Resin parts grow hanging from the underside of this piece, which is then spun to clean them. Measured from the spin axis, each layer's image covers 48 mm along x and 27 along y. Above sits a bracket 38 x 42 mm and 5 thick, with M3 clearance holes at x -8 and 8, y -17.5 and 17.5, whose screws reach 5 mm into this piece. Two 3 mm dowels stand 3 mm out of it at x 0, y -17.5 and 17.5. The piece turns at 6,000 rpm inside walls 120 mm square, carrying a print of 0.2 kg, and a layer can pull on it with 100 N. The growing face must lie square to the axis, with no tilt to adjust. Twenty are needed a year.

With no tilt adjustment, squareness has to come from the part itself. I mill it from 6061 aluminium, pad first, and then cut the growing face parallel to the pad.

The face is 84 x 48 mm. Its corners swing a radius of 48, which leaves 12 mm to the walls. The plate is 3 mm thick at the rim to keep spinning mass low, and a pad of 40 x 44 brings the middle to 8. The pad backs the whole image but for 4 mm at each end, so the 100 N hardly bends the thin part.

The M3 threads are 5.8 mm deep and stay blind, so no resin gets in from the growing face. Two 3.03 mm holes fit the dowels, which centre the plate and take the spin's torque.

CAD program (CadQuery, mm):

```python
"""Build plate."""

import cadquery as cq

PITCH = {3: 0.5, 4: 0.7, 5: 0.8, 6: 1.0}
PIN_FIT = 3.03
LEAD_IN = 0.3
FORK_W = 32
LEVEL_T = 4
LEVEL_W = FORK_W - 2
EAR_Y = 21
BUILD_L = 84
BUILD_W = 48
BUILD_T = 3
BUILD_PAD = 5
BUILD_SCREWS = [(x, y) for x in (-8, 8) for y in (-17.5, 17.5)]  # at 1 N m, 1.6 kN each, they seat the plate flat on the bracket, square to the spindle
BUILD_PINS = [(0, -17.5), (0, 17.5)]


def tapped(body, points, m, depth):
    """Blind threads, with two pitches of the tap drill's hole under them."""
    return (
        body.pushPoints(points)
        .hole(m, depth)
        .pushPoints(points)
        .hole(m - PITCH[m], depth + 2 * PITCH[m])
    )


pad = (
    cq.Workplane("XY")
    .box(
        LEVEL_W + 2 * LEVEL_T + 2,
        2 * EAR_Y + 2,
        BUILD_T + BUILD_PAD,
        centered=(True, True, False),
    )
    .edges("|Z")
    .fillet(1.5)
)

plate = (
    cq.Workplane("XY")
    .box(BUILD_L, BUILD_W, BUILD_T, centered=(True, True, False))
    .edges("|Z")
    .fillet(1.5)
    .union(pad)
    .faces(">Z")
    .workplane(origin=(0, 0, 0))
)
plate = tapped(plate, BUILD_SCREWS, 3, 5.8)
plate = plate.pushPoints(BUILD_PINS).cskHole(
    PIN_FIT, PIN_FIT + 2 * LEAD_IN, 90, depth=BUILD_PAD
)

result = plate
```
